When a robot's turret overruns its half turn, a 20 mm steel pin under it must push this part against a tube that folds and absorbs the blow. Sizes are in mm from the middle of a fixed horizontal rod of 20 diameter, on which the part slides. The pin crosses above the rod, reaches down to 22 above its axis, and must get 7 past the middle, from either side, before the part meets a tube. The tubes, 25 across, surround the rod and begin 51 to each side. A flat bed, 25 wide, lies 18 below the axis, the turret turns 40 above it, and the base's wall is 24 behind. The folding force is 29 kN. One per robot, 400 a year, in dust at 0 to 45 °C.

The pin strikes above the rod and the tube pushes back along it, so the part is a block with a finger on top. The finger is 24 wide: with the pin 7 past the middle, the block has moved 7 + 10 + 12 = 29, which leaves 22 to each side, a block 44 long.

The finger ends 37.5 above the axis and overlaps the pin by 15.5. The force acts 13.75 above its root, so the bending stress is 29,000 × 13.75 / (30 × 24² / 6) = 138 N/mm². C45 bar takes that without hardening.

The block's shoulders stand 16 above the axis and its foot 17.5 below, so the whole end of a tube bears on it. The foot clears the bed by 0.5, which also keeps the finger from tipping over on the round rod.

It is sawn from flat bar, milled at both shoulders and reamed to 20.1, so it slides freely.

CAD program (CadQuery, mm):

```python
"""Swing stop."""

import cadquery as cq

STOP_FINGER = 24
STOP_BLOCK, STOP_BLOCK_LOW, STOP_SHOULDER = (44, 55, 30), -17.5, 16  # long, high, thick; its foot and shoulders from the rod
STOP_ROD = 20
STOP_BORE = STOP_ROD + 0.1

length, height, thickness = STOP_BLOCK

finger = cq.Workplane("XY", origin=(0, STOP_BLOCK_LOW, 0)).box(
    STOP_FINGER, height, thickness, centered=(True, False, True)
)

block = (
    cq.Workplane("XY", origin=(0, STOP_BLOCK_LOW, 0))
    .box(length, STOP_SHOULDER - STOP_BLOCK_LOW, thickness, centered=(True, False, True))
    .union(finger)
    .faces(">X")
    .workplane(origin=(0, 0, 0))
    .hole(STOP_BORE)
)

result = block
```
